- Two of these straddle a breaker's escutcheon, one each side, and stop a motor-driven tool from twisting. 120 a year; one part number for both sides if possible.
- Datum: the corner where the escutcheon's side meets the underside of the tool's top plate. x outward, z down, y forward from the door.
- Top plate: 12 mm thick, its side edge at x 42 at the narrowest setting, which must be a positive stop. M5 screws come down through it at x 6 and 22, y 13. The wing can shift 15 mm outward.
- It carries a switchable magnet at x 26.5, z 98: body 29.8 mm, reaching 19 mm behind its flange to the door, with two M5 screws 42 mm apart, one above the other.
- Two feet, 7 mm high, stand between wing and door at x 31, z 22 and 138, on M5 screws.
- Load: 235 N outward at about z 153.
- It is slid over the escutcheon by feel.

The magnet and the feet settle the thickness: 19 − 7 = 12 mm puts the pole and the feet in one plane. I mill the wing from 6061-T6, 53 × 165 mm, and anodise it.

The load bends it in its own plane, where it is stiff: 235 N × 153 mm = 36 N m, over 12 × 53² / 6, is 6 MPa. The screws work harder. At full spread the inner one pulls about 1.6 kN, so the M5 threads are 14 mm deep.

A step cut into the top end seats the top plate and leaves an ear 11 mm wide beside it. The ear meets the plate's edge at the narrowest setting and is the stop. The edge threads lie at mid thickness and the other holes go right through, so the same piece turned over fits the other side. For that reason both long inner edges get the 3 mm lead-in chamfer. The magnet's bore is 30 mm.

CAD program (CadQuery, mm):

```python
"""Wing. Magnet mount and frame side; its ear stands beside the top plate. Turned over, the right wing is the left one.

Drawn as the right wing, from the middle of its top end on the rear face: x outward, y up, z forward.
The brief's datum lies at x -26.5, y -12, and the door at z -7.
WING_SCREW_X, FOOT_X, FOOT_SCREW_Z, MAGNET_Z and PLATE_TOP are counted from the tool's motor axis, x outward and z up;
there the brief's datum lies at x 44, z 134.
"""

import cadquery as cq

PLATE_W = 172
PLATE_TOP = 134
BAR = 12
WING_W = 53
WING_H = 165
WING_GAP = 88  # straddles the breaker's escutcheon
WING_CHAMFER = 2
ENTRY_CHAMFER = 3  # leads the wings and the top plate on to the escutcheon
WING_X = (WING_GAP + WING_W) / 2
WING_SCREW_X, WING_THREAD = (50, 66), 14
FOOT_X = 75
FOOT_SCREW_Z = 112
FOOT_SCREW_PITCH = 116
MAGNET_Z = 36  # on the wings
MAGNET_BORE = 30
MAGNET_SCREW_PITCH = 42

WING_EAR_X = PLATE_W / 2 - WING_X
WING_EDGE_HOLES = [x - WING_X for x in WING_SCREW_X]
WING_MAGNET = (0, MAGNET_Z - PLATE_TOP - BAR)
WING_HOLES = ([(FOOT_X - WING_X, FOOT_SCREW_Z - PLATE_TOP - BAR - k * FOOT_SCREW_PITCH) for k in (0, 1)]
              + [(0, WING_MAGNET[1] + s * MAGNET_SCREW_PITCH / 2) for s in (-1, 1)])

# seat of the top plate
seat = cq.Workplane("XY", origin=(WING_EAR_X - WING_W, -BAR, 0)).box(WING_W, BAR, BAR, centered=False)

wing = (
    cq.Workplane("XY", origin=(0, -WING_H, 0))
    .box(WING_W, WING_H, BAR, centered=(True, False, False))
    .edges("|X and >Y").chamfer(WING_CHAMFER)
    .cut(seat)
    .edges("|Y and <X").chamfer(ENTRY_CHAMFER)
    # M5 holes along the middle of the bar's edge
    .copyWorkplane(cq.Workplane("XZ", origin=(0, -BAR, BAR / 2)))
    .pushPoints([(x, 0) for x in WING_EDGE_HOLES]).circle(5 / 2).cutBlind(WING_THREAD)
    .copyWorkplane(cq.Workplane("XY"))
    .pushPoints(WING_HOLES).circle(5 / 2).cutBlind(BAR)  # M5
    .copyWorkplane(cq.Workplane("XY"))
    .pushPoints([WING_MAGNET]).circle(MAGNET_BORE / 2).cutBlind(BAR)
)

result = wing
```
